The rod of a small oil damper in a prosthetic knee. Lengths are from the piston's upper face.

- Piston: bronze, 12 mm thick, in a 24 mm bore. It may be drilled through for the rod.
- Eye: steel, its lower face at 67.2 mm, with a neck 10 mm square that can take a hole 8.8 mm deep.
- Between them the rod slides through a lined bush of 10 mm bore, an O-ring seal and a wiper. The stroke is up to 42.7 mm, at up to 200 mm/s, several thousand times a day.
- Load: 8.1 kN push at worst; a lighter pull as the shin swings forward. At full reach the damper's two pivots stand 190 mm apart.
- Hydraulic oil inside, dust and damp outside; -20 to 60 °C.
- No leakage over years of walking.
- 3,000 a year.

Seal and bush ask for a straight, hard and smooth surface; the push asks for stiffness. I turn the rod from tempered 42CrMo4 bar, grind it centreless to 9.93 mm, hard-chrome it 0.03 mm thick with the studs masked, and grind and polish the chrome to 9.97 mm.

Push gives 8,140 / 78 = 104 MPa. If the whole 190 mm between the pivots were bare rod, it would buckle at π² x 205,000 x 485 / 190² = 27 kN, more than three times the load.

Each end has an M6 stud: 11 mm long in the piston and 7.2 mm in the eye. The studs take only the pull. The push goes through the shoulders, which are 67.2 mm apart. With its chamfer a shoulder bears on 35 mm², so the bronze sees about 230 MPa. That is high, and the reason why I keep the studs at M6: a thicker one would leave a narrower shoulder.

A relief groove behind each thread lets the shoulder seat fully. The chamfers at the shoulders also spare the seal during assembly.

The model, in build123d:

```python
"""Piston rod."""

import math
from build123d import *

TRUNNION_Z = -176
RELIEF = 1.2  # width of the groove at the end of a turned thread
CRANK, CRANK_ANGLE = 29, 24  # the eye's pivot: its distance from the knee axis, and its angle above the horizontal with the leg straight
ROD_PIN = (CRANK * math.cos(math.radians(CRANK_ANGLE)), CRANK * math.sin(math.radians(CRANK_ANGLE)))
PIN_TO_PIN = math.hypot(ROD_PIN[0], ROD_PIN[1] - TRUNNION_Z)
PISTON_Z = 97.5
PISTON_H = 12
ROD_D = 10
ROD_THREAD = 6
ROD_STUDS = (11, 7.2)
EYE_NECK = 13
ROD_L = PIN_TO_PIN - EYE_NECK - PISTON_Z - PISTON_H


def outline(points, plane=Plane.XZ, radius=0):
    """A polygon; a third number at a corner, or else radius, rounds it."""
    with BuildSketch(plane) as sketch:
        with BuildLine():
            Polyline(*[p[:2] for p in points], close=True)
        make_face()
        for p in points:
            if r := (p[2] if len(p) > 2 else radius):
                fillet(sketch.vertices().sort_by_distance((*p[:2], 0))[0], r)
    return sketch.sketch


def turned(points):
    """Revolves a half section of (radius, z) about z."""
    revolve(outline(points), Axis.Z)


r, stud = ROD_D / 2 - 0.015, ROD_THREAD / 2
low, high = ([(r, -1.5), (r - 0.5, 0), (stud - 0.65, 0), (stud - 0.65, RELIEF), (stud, RELIEF), (stud, end - 0.6), (stud - 0.6, end), (0, end)] for end in ROD_STUDS)
with BuildPart() as piston_rod:
    turned([*[(x, -z) for x, z in reversed(low)], *[(x, ROD_L + z) for x, z in high]])

result = piston_rod.part
```
